- Cross pin at one side corner of a scissor jack. Two arms swivel on it, and the lifting screw pulls on it through a thrust bearing.
- Datum: the pin's axis (y) and its middle. The ears cover y = 15 to 18.5 mm and 18.8 to 23.3 mm on both sides, and have an outer radius of 17 mm.
- The screw crosses the pin at the middle, square to it. Its Ø11.95 journal turns there, and its Ø12 thread has to pass through first.
- A steel bearing cup, Ø28, presses on the pin's outward side with up to 22.1 kN and needs a seat square to the screw.
- Each of the four ears takes a quarter of that pull.
- The pin goes in from one side and must then stay in the ears.
- Rain and salt. 200,000 a year.

The pin is a short beam, weakened in the middle by the screw's hole. Taken as a point load, the pull bends it with 5.53 kN x (16.75 + 21.05) mm = 209 N m. A Ø23 pin with its flat and hole has a section modulus of about 300 mm³ there, so the stress is at most about 700 MPa. Hence 23MnB4, hardened to 33 HRC, about 900 MPa at yield.

It is cold formed with its flat, then cross drilled. The flat lies 8.5 mm from the axis and gives the cup a seat 15.5 mm wide. The 12.2 mm hole just passes the thread and guides the journal.

Induction hardening is kept to the part between the ears, so the ends stay soft. At assembly three lugs are staked up from each end, 1 mm proud of the pin and 0.3 mm clear of the outer ears. They hold the pin without a head or clip. It is 53 mm long, has 0.8 mm lead-ins for fitting, and is zinc plated against rust.

The model, in CadQuery:

```python
"""Plain trunnion."""

import cadquery as cq

T = 2
PLAY = 0.3                   # beside an arm and round its pins, with room for the powder coat
UPPER_HALF = 17
UPPER_COLLAR = 1.5                        # it spaces the nested ears
LOWER_HALF = UPPER_HALF + UPPER_COLLAR + PLAY + T
LOWER_COLLAR = 2.5
TRUNNION_D, TRUNNION_L, FLAT = 23, 53, 8.5
LEAD_IN = 0.8                # on both ends of the pin
JOURNAL_HOLE = 12.2
STAKE_Y = LOWER_HALF + LOWER_COLLAR + PLAY
STAKE_W, STAKE_OUT, STAKE_IN, STAKE_H = 7, 1, 1.2, 1.4


# A D-section pin with a plain cross hole
blank = (
    cq.Workplane("XZ")
    .circle(TRUNNION_D / 2)
    .extrude(TRUNNION_L / 2, both=True)
    .faces("|Y")
    .edges()
    .chamfer(LEAD_IN)
    .cut(
        cq.Workplane("YZ", origin=(FLAT, 0, 0))
        .rect(2 * TRUNNION_L, 2 * TRUNNION_D)
        .extrude(TRUNNION_D)
    )
    .cut(cq.Workplane("YZ").circle(JOURNAL_HOLE / 2).extrude(TRUNNION_D, both=True))
)


def lugs(side, height):
    plane = cq.Workplane("XZ", origin=(0, -side * STAKE_Y, 0))
    disc = plane.circle(TRUNNION_D / 2 + STAKE_OUT).extrude(side * height)
    return (
        plane.polarArray(TRUNNION_D / 2 + (STAKE_OUT - STAKE_IN) / 2, 90, 180, 3)
        .rect(STAKE_IN + STAKE_OUT, STAKE_W)
        .extrude(side * height)
        .intersect(disc)
    )


pin = blank
for side in (-1, 1):
    pin = pin.cut(lugs(side, TRUNNION_L)).union(lugs(side, STAKE_H))

result = pin
```
